A flat brushless motor needs a housing that holds its stator, front bearing and end cover on one axis and hangs it under a servo's deck. From the open end, the 16 mm end cover fills the first 0.8 mm, the stator's 15.6 mm iron ring ends at 7.45 mm, its 13 mm winding at 7.9 mm, and the 4 mm ball bearing lies at 8.3 to 9.5 mm. The deck meets the motor at 9.9 mm. It is 0.8 mm thick, has a 5.5 mm centring bore, and passes two M1.6 x 2.5 screws 5.1 mm either side of the axis and a 1.15 mm stator peg 5.4 mm from it, at right angles. The deck's recess is 17.1 mm wide, but only 13.2 mm over the last 1.25 mm. Stall torque is 17.4 mN m, and about 3 W of heat must get out. 3,000 a year.

Everything inside is round and must be concentric, so the shell is turned, with the seats for cover, stator and bearing cut in one chucking. Aluminium carries the heat to the deck.

The screws decide the alloy. Past the deck they have 1.7 mm left, and the end wall is 1.8 mm thick, so the threads are short and the points stay clear of the winding. 7075-T6 holds such threads better than softer grades.

The outside is 17 mm, which leaves 0.68 mm of wall round the 15.64 mm stator bore. The 0.04 mm there is for adhesive. A ledge stops the iron ring at its depth. The outside steps down to 13 mm to enter the recess, and a 5.48 mm pilot, 0.5 mm high, centres the motor.

The bearing seat is 0.006 mm tight and ends at a lip 3.3 mm in bore, which touches only the outer ring. A 1.2 mm hole takes the peg and sets the stator's angle.

CAD program (build123d, mm):

```python
"""Motor shell."""

from build123d import *

LEAD_IN = 0.2
DECK = 13.6
LIGHT_PRESS = 0.006
DECK_T = 0.8
BOARD_Z = 2
BOARD_T = 0.8
BOARD_TOP = BOARD_Z + BOARD_T
FILM_T = 0.1
MOTOR_D = 17
MOTOR_Z, MOTOR_TOP = BOARD_TOP + FILM_T, DECK - DECK_T
MOTOR_L = MOTOR_TOP - MOTOR_Z
MOTOR_FACE_D, MOTOR_STEP, MOTOR_WALL = 13, 1.3, 1.8
PILOT_D, PILOT_H, PILOT_PLAY = 5.5, 0.5, 0.02
MOTOR_SCREW_Y = 5.1
SMALL_SCREW = 1.6
STATOR_D = 15.6
STATOR_L = 6.9
WINDING_D = 13
END_TURNS = 0.45
WINDING_GAP = 0.2
PEG_X = -5.4
PEG_HOLE = 1.2
MOTOR_BEARING, BEARING_LIP_D = (1.5, 4, 1.2), 3.3
MOTOR_SEAT_D = MOTOR_BEARING[1] - LIGHT_PRESS
FRONT_BEARING_Z = 11.2
COVER_D = 16
COVER_T = 0.8
GLUE_GAP = 0.04
STATOR_Z = MOTOR_TOP - MOTOR_WALL - WINDING_GAP - STATOR_L
DOWN = (Align.CENTER, Align.CENTER, Align.MAX)


def level(z):
    return Plane.XY.offset(z)


def half_section(points):
    """The section of a turned piece from (diameter, z) points."""
    with BuildSketch(Plane.XZ) as section:
        with BuildLine():
            Polyline([(d / 2, z) for d, z in points], close=True)
        make_face()
    return section.sketch


def shell_sections():
    """Outside and inside of the motor shell as (diameter, z), each from the open end."""
    wall, step, top, pilot = MOTOR_L - MOTOR_WALL, MOTOR_L - MOTOR_STEP, MOTOR_L + PILOT_H, PILOT_D - PILOT_PLAY
    seat, iron = FRONT_BEARING_Z + MOTOR_BEARING[2] - MOTOR_Z, STATOR_Z + STATOR_L - END_TURNS - MOTOR_Z
    outside = [(MOTOR_D, 0), (MOTOR_D, step - LEAD_IN), (MOTOR_D - 2 * LEAD_IN, step), (MOTOR_FACE_D, step), (MOTOR_FACE_D, MOTOR_L), (pilot, MOTOR_L),
               (pilot, top - LEAD_IN), (pilot - 2 * LEAD_IN, top)]
    inside = [(COVER_D + LEAD_IN, 0), (COVER_D, LEAD_IN), (COVER_D, COVER_T), (STATOR_D + GLUE_GAP, COVER_T), (STATOR_D + GLUE_GAP, iron), (WINDING_D + 1, iron), (WINDING_D + 1, wall),
              (MOTOR_SEAT_D + 2 * LEAD_IN, wall), (MOTOR_SEAT_D, wall + LEAD_IN), (MOTOR_SEAT_D, seat), (BEARING_LIP_D, seat), (BEARING_LIP_D, top)]
    return outside, inside


outside, inside = shell_sections()
with BuildPart() as part:
    revolve(half_section(outside + inside[::-1]), Axis.Z)
    with Locations(level(MOTOR_L)), GridLocations(0, 2 * MOTOR_SCREW_Y, 1, 2):
        Cylinder(SMALL_SCREW / 2, MOTOR_WALL, align=DOWN, mode=Mode.SUBTRACT)
    with Locations((PEG_X, 0, MOTOR_L)):
        Cylinder(PEG_HOLE / 2, MOTOR_WALL, align=DOWN, mode=Mode.SUBTRACT)

result = part.part
```
